- Shuts an opening in the top skin of a small aircraft's tailplane, so that rain can't reach the servo below.
- The opening is 32 mm long and 16 mm wide. The skin is 1.1 mm ABS, painted, and curves gently along the opening's length.
- The servo's top lies at least 2.3 mm below the skin's inner face here.
- Load: rain, and air suction of about 0.5 N.
- It is fitted from inside before the tailplane is closed, and never comes off again.
- 300 a year.

A flat plate glued under the skin is enough. It measures 40 × 24 mm, so it laps the 32 × 16 mm opening by 4 mm all round, which gives the glue a continuous seal.

It is cut by laser from 1 mm ABS sheet. The same plastic as the skin takes the same adhesive and paint and expands equally with heat. At 1 mm it still clears the servo by more than 1 mm. The skin's curve over 40 mm is only a few tenths of a millimetre, which the glue fills, so the plate needs no forming. Its corners are rounded to 3 mm.

CAD program (build123d, mm):

```python
"""Pocket floor."""

from functools import cache
from build123d import *

STAB_POCKET = ((-20, 12), 8)
POCKET_LAP = 4


def patch(x0, x1, y0, y1, r=0):
    """A rectangle by its edges, with rounded corners."""
    return outline(((x0, y0), (x1, y0), (x1, y1), (x0, y1)), r)


def outline(points, r=0):
    face = Face(Wire.make_polygon(points))
    face = face if face.normal_at().Z > 0 else Face(Wire.make_polygon(points[::-1]))
    return face.fillet_2d(r, face.vertices()) if r else face


def plate(face, thickness, within=None, plus=(), less=()):
    """A flat piece about its middle plane: an outline, cut to size, with its tabs and openings."""
    with BuildPart() as piece:
        with BuildSketch(Plane.XY.offset(-thickness / 2)):
            add(face)
            if within:
                add(within, mode=Mode.INTERSECT)
            for tab in plus:
                add(tab)
            for opening in less:
                add(opening, mode=Mode.SUBTRACT)
        extrude(amount=thickness)
    return piece.part


POCKET_FLOOR = STAB_POCKET[0][0] - POCKET_LAP, STAB_POCKET[0][1] + POCKET_LAP


@cache
def make_pocket_floor():
    """It shuts a recess in the stabilizer against rain."""
    long, wide = (POCKET_FLOOR[1] - POCKET_FLOOR[0]) / 2, STAB_POCKET[1] + POCKET_LAP
    return plate(patch(-long, long, -wide, wide, 3), 1)


result = make_pocket_floor()
```
